- Cools a closed motor by drawing air through a grille behind it and blowing it forward along the motor's fins.
- Datum: the shaft shoulder that it sits against; plus is away from the motor.
- Shaft: 14 mm, with a flat 6 mm from the axis. A retaining ring sits at +19 mm and the shaft ends at +23 mm.
- Turns at up to 1,500 rpm, either way.
- Room: radius 64 mm as far as +32 mm, less beyond; the motor's shield is at -4 mm and the grille at +47 mm. The grille's openings lie within 47 mm of the axis.
- Air up to 40 °C, dust, spray.
- 20,000 a year.

Since the motor reverses, curved blades would work only half the time. Seven straight radial blades move the same air both ways. They reach radius 58 mm, where the speed is 0.058 x 157 = 9 m/s, and leave 6 mm to the room's edge.

The blades are 14 mm high near the hub and rise to 28 mm outside, so the air has an open eye in front of the grille. A 100 mm disc, 2 mm thick, ties them together at the back.

Glass-filled polypropylene doesn't rust, and one moulding makes disc, blades and hub. Blades and disc are both 2 mm thick where they meet, so they cool evenly.

The bore is 13.9 mm, 0.1 mm tight, over a land of 6 mm in the middle. Toward both mouths it opens by 0.55 degrees so that the cores draw. The flat carries the torque. The hub is 18.8 mm long, which leaves 0.2 mm for the ring.

CAD program (build123d, mm):

```python
"""Fan."""

from build123d import *

LOOSE = 0.2
SHAFT_END_R = 7
FAN_HUB_L = 19
FAN_FLAT = 6
FAN_FIT = 0.1
FAN_LAND = 6
FAN_WAIST = (FAN_HUB_L - LOOSE) / 2


def turned(profile, mode=Mode.ADD, plane=Plane.XZ, closed=False):
    """Revolves (radius, length) or (radius, length, blend) points about the plane's y; an open profile is closed along the axis."""
    with BuildSketch(plane) as section:
        Polygon(*[p[:2] for p in profile], *([] if closed else [(0, profile[-1][1]), (0, profile[0][1])]))
        for r, length, blend in (p for p in profile if len(p) == 3):
            fillet(section.vertices().sort_by_distance((r, length))[0], blend)
    return revolve(section.sketch, Axis(plane.origin, plane.y_dir), mode=mode)


# Radial blades, for either way of turning
with BuildPart() as fan:
    turned([(50, 0), (49.9, 2), (10, 2), (9.6, FAN_HUB_L - LOOSE)])
    with BuildPart(mode=Mode.PRIVATE) as blade:
        with BuildSketch():
            with Locations((33, 0)):
                Rectangle(50, 2)
        extrude(amount=28, taper=0.7)
    with PolarLocations(0, 7):
        add(blade.part)
    turned([(9.6, FAN_HUB_L - LOOSE), (10.5, 14), (18, 14), (40, 28.5)], Mode.SUBTRACT)
    with BuildSketch(Plane.XY.offset(FAN_WAIST)):  # tight on the shaft and its flat: a straight land, drafted to size at both mouths
        Circle(SHAFT_END_R - FAN_FIT / 2)
        with Locations((FAN_FLAT - FAN_FIT / 2, 0)):
            Rectangle(5, 20, align=(Align.MIN, Align.CENTER), mode=Mode.SUBTRACT)
    land = extrude(amount=FAN_LAND / 2, both=True, mode=Mode.SUBTRACT)
    ends = land.faces().sort_by(Axis.Z)
    extrude([ends[0], ends[-1]], FAN_WAIST, taper=-0.55, mode=Mode.SUBTRACT)

result = fan.part
```
